The bed of a lifting cradle on which sheet metal shells roll and slide.

- Datum: x from the back of the cradle's mounting plate, z from the top of its spine.
- The spine is a tube 100 mm wide under the middle, from x 20 to 2,635. The bed is welded to it, to the mounting plate and to an end plate. Ribs, 8 mm thick, support it on both sides at x 635, 1,300 and 1,965.
- Shells: 300 to 900 mm in diameter, at least 450 mm long, up to 150 kg. They must centre themselves and move freely along x and around their axis.
- Ball transfers are provided: M12 stud 16 mm long, body 30 mm, ball top 17 mm above its seat.
- Nothing may stand higher than z 200.
- 15 a year.

A V centres any round shell, so the bed has a flat floor 100 mm wide on the spine and two wings of 277 mm at 30°. One sheet with two folds makes it, 2,615 mm long.

Each wing has two rows of balls, 30 and 160 mm from the fold. Small shells lie on the inner rows, large ones on the outer. A pitch of 175 mm puts at least two balls per row under a 450 mm shell, so 150 kg may rest on four balls. The worst is a shell of just over 500 mm, which touches only the outer rows, at about 44°. The middle of a 450 mm shell may lie 50 mm from one pair of balls and 125 mm from the other. The nearer pair then bears 71% of the weight, and each of its balls presses about 710 N square to the wing.

From such a ball the load spreads at 45° toward the fold: 160 mm to the side where the next ball is free, and half the pitch, 87.5 mm, to the side of the other loaded ball. So a strip 247.5 mm wide bends with 710 N x 160 mm. In 4 mm sheet that gives about 172 MPa; 3 mm would reach 306 MPa and yield in S235.

The 60 holes are 13.5 mm for the M12 studs, laser-cut flat. The wings' long edges are ground, since hands guide the shells there.

The part in CadQuery (millimetres):

```python
"""Trough."""

import math
import cadquery as cq

NEAR, FAR = -1, 1
CLEAR = {3: 3.4, 4: 4.5, 5: 5.5, 6: 6.6, 8: 9, 10: 11, 12: 13.5, 16: 17.5, 20: 22}


def sin(a):
    return math.sin(math.radians(a))


def cos(a):
    return math.cos(math.radians(a))


def row(first, pitch, count):
    return [first + pitch * k for k in range(count)]


CRADLE_T = 20
CRADLE_END = 2635
SPINE_W = 100
WING, WING_SLOPE, TROUGH_T, TROUGH_R = 277, 30, 4, 5
BALL_X, BALL_D = row(160, 175, 15), (30, 160)


def on_wing(side, d, lift=0):
    """(y, z) at d along the underside of a wing."""
    return side * (SPINE_W / 2 + d * cos(WING_SLOPE) - lift * sin(WING_SLOPE)), d * sin(WING_SLOPE) + lift * cos(WING_SLOPE)


TROUGH_PATH = [on_wing(NEAR, WING), on_wing(NEAR, 0), on_wing(FAR, 0), on_wing(FAR, WING)]

# half the width of the spine's upper face, between the sharp corners
inner = SPINE_W / 2 - TROUGH_T * math.tan(math.radians(WING_SLOPE / 2))

trough = (
    cq.Workplane("YZ", origin=(CRADLE_T, 0, 0))
    .polyline(
        TROUGH_PATH
        + [on_wing(FAR, WING, TROUGH_T), (inner, TROUGH_T), (-inner, TROUGH_T), on_wing(NEAR, WING, TROUGH_T)]
    )
    .close()
    .extrude(CRADLE_END - CRADLE_T)
    # inside of the bends, then outside
    .edges("|X").edges(">>Z[1]").fillet(TROUGH_R)
    .edges("|X").edges("<Z").fillet(TROUGH_R + TROUGH_T)
)

for side in (NEAR, FAR):
    wing = cq.Plane(
        origin=(0, *on_wing(side, 0)),
        xDir=(1, 0, 0),
        normal=(0, -side * sin(WING_SLOPE), cos(WING_SLOPE)),
    )
    holes = (
        cq.Workplane(wing)
        .pushPoints([(x, side * d) for d in BALL_D for x in BALL_X])
        .circle(CLEAR[12] / 2)
        .extrude(1.5 * TROUGH_T, both=True)
    )
    trough = trough.cut(holes)

result = trough
```
